- Job: takes the drive from a fast pinion in a small servo at 3.8:1 and passes it to a slower pinion higher on the same axis.
- Datum: lower face of the toothed part, z up.
- Driving pinion: 10 teeth, module 0.3, 20 degrees, shift +0.4, centre distance 7.20, teeth from z -0.35 to 1.5.
- A fixed hood, 5.4 across, stands on the axis up to z 2.65.
- The driven pinion starts at z 2.7: 12 teeth, module 0.3, shift +0.6, shortened to 3.6 across up to a shoulder at z 4.4.
- Beside it, 7.20 from the axis, a gear 5.55 across turns above z 1.55. Another wheel passes over at z 4.8.
- 57 mN m at stall, about 1,750 rpm running free, greased.
- 3,000 a year.

The hood stands exactly where a flat wheel would have its hub. The wheel therefore becomes a bell, with teeth on a low rim and the hub carried over the top.

The rim has 38 teeth, shift -0.4, and is 1.2 wide, so it stays 0.35 below the gear beside it. The bell is 5.8 inside, 0.2 clear of the hood all round, and 7.4 outside, which leaves a 0.8 wall. Its 1.5 web ends at z 4.4 against the pinion's shoulder.

The web's hole is broached to the pinion's shortened teeth, 0.02 tight over their tips, so the torque passes through teeth.

At 57 mN m the rim carries 10 N, about 890 MPa on the flanks, which 42CrMo4 takes without later hardening. Rim, hollow and hub are turned in one chucking to run true. The hole is broached next, and the rim is hobbed on it.

The model, in CadQuery:

```python
"""Second wheel. A bell that covers the hood, with its teeth on the rim."""

import math
import cadquery as cq


class Gear:
    def __init__(self, module, teeth, shift, tip_d, thinning):
        self.module = module
        self.teeth = teeth
        self.shift = shift
        self.tip_d = tip_d
        self.thinning = thinning


pressure_angle = 20
fine = 0.3
medium = 0.01
close = 0.008
second_wheel = Gear(fine, 38, -0.4, 11.75, medium)
second_pinion = Gear(fine, 12, 0.6, 4.5, close)
serration_press = 0.02  # over the tips of a pinion's stub teeth in its wheel; the flanks fit line to line
root_fillet = 0.4  # in modules: how high the hob's fillet rises from the root


def pitch_d(gear):
    return gear.module * gear.teeth


def root_d(gear):
    return gear.module * (gear.teeth - 2.5 + 2 * gear.shift)


def crest_d(pinion):
    return root_d(pinion) + 2 * root_fillet * pinion.module


second_wheel_w = 1.2
second_wheel_h = 4.4
bell_d, bell_room_d, bell_web = 7.4, 5.8, 1.5


def polar(radius, degrees):
    return radius * math.cos(math.radians(degrees)), radius * math.sin(math.radians(degrees))


def tooth_gaps(gear, height):
    """The gaps between involute teeth, with a tooth on +x."""
    alpha = math.radians(pressure_angle)
    base, root, tip = pitch_d(gear) / 2 * math.cos(alpha), root_d(gear) / 2, gear.tip_d / 2 + 0.02
    thickness = gear.module * (math.pi / 2 + 2 * gear.shift * math.tan(alpha)) - gear.thinning

    def half_gap(r):
        roll = math.acos(min(1, base / r))
        return 180 / gear.teeth - math.degrees(thickness / pitch_d(gear) + math.tan(alpha) - alpha - math.tan(roll) + roll)

    radii = [base + (tip - base) * (k / 4) ** 2 for k in range(5)]
    left = [polar(r, half_gap(r)) for r in radii]
    right = [polar(r, -half_gap(r)) for r in reversed(radii)]
    gap = (
        cq.Workplane("XY")
        .moveTo(*polar(root, -half_gap(root)))
        .threePointArc((root, 0), polar(root, half_gap(root)))
        .lineTo(*left[0])
        .spline(left[1:], includeCurrent=True)
        .lineTo(tip + gear.module, 0)
        .lineTo(*right[0])
        .spline(right[1:], includeCurrent=True)
        .close()
        .extrude(height)
        .val()
    )
    return (
        cq.Workplane("XY")
        .polarArray(0, 180 / gear.teeth, 360, gear.teeth)
        .eachpoint(lambda loc: gap.moved(loc))
    )


def serration(pinion, height):
    """The broached hole of a wheel: its pinion's teeth, shortened to their pitch circle. Its crests stand clear of the pinion's root fillets."""
    return (
        cq.Workplane("XY")
        .circle((pitch_d(pinion) - serration_press) / 2)
        .extrude(height)
        .cut(tooth_gaps(pinion, height))
        .union(cq.Workplane("XY").circle(crest_d(pinion) / 2).extrude(height))
    )


bell = cq.Workplane("XY").circle(bell_d / 2).extrude(second_wheel_h)
bell_room = cq.Workplane("XY").circle(bell_room_d / 2).extrude(second_wheel_h - bell_web)

result = (
    cq.Workplane("XY")
    .circle(second_wheel.tip_d / 2)
    .extrude(second_wheel_w)
    .cut(tooth_gaps(second_wheel, second_wheel_w))
    .union(bell)
    .cut(bell_room)
    .cut(serration(second_pinion, second_wheel_h))
)
```
